- Lets the operator add friction to a swinging arm's shoulder with a hand knob, and closes the hub against dust.
- Datum: the top face of the turning hub, on its axis.
- The hub's mouth is a cone, 68 mm across at the datum, narrowing at 30° to the axis for 5.2 mm, where it meets a 62 mm bore.
- Inside, a fixed spindle ends 5 mm below the datum. It has an M8 thread on its axis.
- Two hardened 5 mm pins stand in the spindle, 14 mm either side of the axis, up to 1 mm above the datum.
- The knob has an M8 x 25 stud and a boss 32 mm across. By hand it pulls about 1.9 kN.
- Wanted: at least 15 N·m of holding torque, and free release.
- 60 pieces a year.

A flat disc pressed on the hub would give only about half the torque for the same pull. The cap therefore uses the hub's cone: with a friction of 0.15, 1,900 N on a mean radius of 33 mm gives 0.15 x 1,900 x 0.033 / sin 30° = 19 N·m. At 30° the cone is far steeper than the friction angle, so it lets go when the knob is slackened.

The cone goes 4 mm into the hub. That leaves 1 mm above the spindle's end, so the pull always lands on the cone.

The cap must not turn with the hub. Two blind holes, 5.03 mm across, slide on the pins; at 19 N·m each pin presses with about 680 N, some 27 MPa in the aluminium. Above the hub the cap is 6 mm thick, with a 3 mm chamfer for the hand.

It is turned from 6061 bar, its pin holes are reamed in a jig, and it is anodised for wear.

The part in CadQuery (millimetres):

```python
"""Brake cap."""

from math import radians, tan
import cadquery as cq

CLEAR = {3: 3.4, 4: 4.5, 5: 5.5, 6: 6.6, 8: 9, 10: 11}
BRAKE_CAP_D, BRAKE_CAP_T = 68, 6
BRAKE_CONE, BRAKE_DEEP, BRAKE_KEY_D, BRAKE_KEY_PLAY, BRAKE_KEYS = 30, 4, 5, 0.03, ((0, -14), (0, 14))  # the cap wedges into the hub's mouth


def half_section(points):
    """Points (radius, z) revolved about the z axis."""
    return cq.Workplane("XZ").polyline(points).close().revolve(360, (0, 0, 0), (0, 1, 0))


def drilled(d, depth):
    """A blind hole, up from the origin, that ends in the drill's point."""
    return half_section([(0, 0), (d / 2, 0), (d / 2, depth), (0, depth + d / 2 * tan(radians(20)))])


def brake_cone(deep):
    """The cone's point so far under the hub's top."""
    return BRAKE_CAP_D / 2 - deep * tan(radians(BRAKE_CONE)), -deep


r, hole = BRAKE_CAP_D / 2, CLEAR[8] / 2
cap = half_section([(hole, -BRAKE_DEEP), brake_cone(BRAKE_DEEP), (r, 0), (r, BRAKE_CAP_T - 3), (r - 3, BRAKE_CAP_T), (hole, BRAKE_CAP_T)])
for x, y in BRAKE_KEYS:
    cap = cap.cut(drilled(BRAKE_KEY_D + BRAKE_KEY_PLAY, 6.5).translate((x, y, -BRAKE_DEEP)))  # keys it to the spindle

result = cap
```
